- Supplies the clamp force of a slipping clutch. Two identical pieces lie nested, and 20,000 are needed a year.
- Together they must give 3.6 kN after 0.8 to 1.2 mm of squeeze, and must not be flat by then.
- Both are guided by a 34.95 mm barrel, threaded M35 x 1.5 along part of its length.
- The outer rim bears on a steel plate that is flat out to 63 mm across.
- The inner rim bears on a washer with a 35.3 mm hole, backed by a nut from 35.6 to 50 mm across.
- Height for the unloaded pair: 5.5 mm.
- The load is steady, and changes only when the nut is reset.
- Dry air, next to friction faces that must stay free of oil.

Each piece owes 1.8 kN at about 1 mm, within a height of a few millimetres. A shallow cone of hardened spring steel does that, blanked from strip, coned, then hardened and tempered.

The outside is 61 mm, which keeps the rim on the plate's flat. The bore is 35.6 mm, with 0.65 mm of play so that it slides over the thread and does not bind as the cone flattens.

Thickness is 1.5 mm and the cone rises 1.7 mm. By Almen and Laszlo's formula that gives about 1.8 kN at 1.0 mm, to be confirmed on test. Flat comes at 1.59 mm, so a third of the travel stays in reserve. The pair stands 4.6 mm high.

All four edges are rounded by 0.4 mm, since sharp edges would start cracks and dig into the seats. The finish is phosphate and a film of oil, because electroplating can make hardened steel brittle. The oil must be kept off the friction faces.

CAD program (build123d, mm):

```python
"""Disc spring."""

from math import hypot
from build123d import *

THREAD_D = 35
SPRING_D = 61
SPRING_T = 1.5
SPRING_ROUND = 0.4
SPRING_BORE = THREAD_D + 0.6  # the barrel guides both springs, with the play of DIN 2093
SPRING_RISE = 1.7
SPRING_SLOPE = SPRING_RISE / ((SPRING_D - SPRING_BORE) / 2)
SPRING_NEST = SPRING_T * hypot(1, SPRING_SLOPE)  # the thickness along the axis

with BuildPart() as spring:
    with BuildSketch(Plane.XZ) as section:
        Polygon((SPRING_D / 2, 0), (SPRING_D / 2, SPRING_NEST),
                (SPRING_BORE / 2, SPRING_RISE + SPRING_NEST), (SPRING_BORE / 2, SPRING_RISE), align=None)
        fillet(section.vertices(), SPRING_ROUND)
    revolve(axis=Axis.Z)

result = spring.part
```
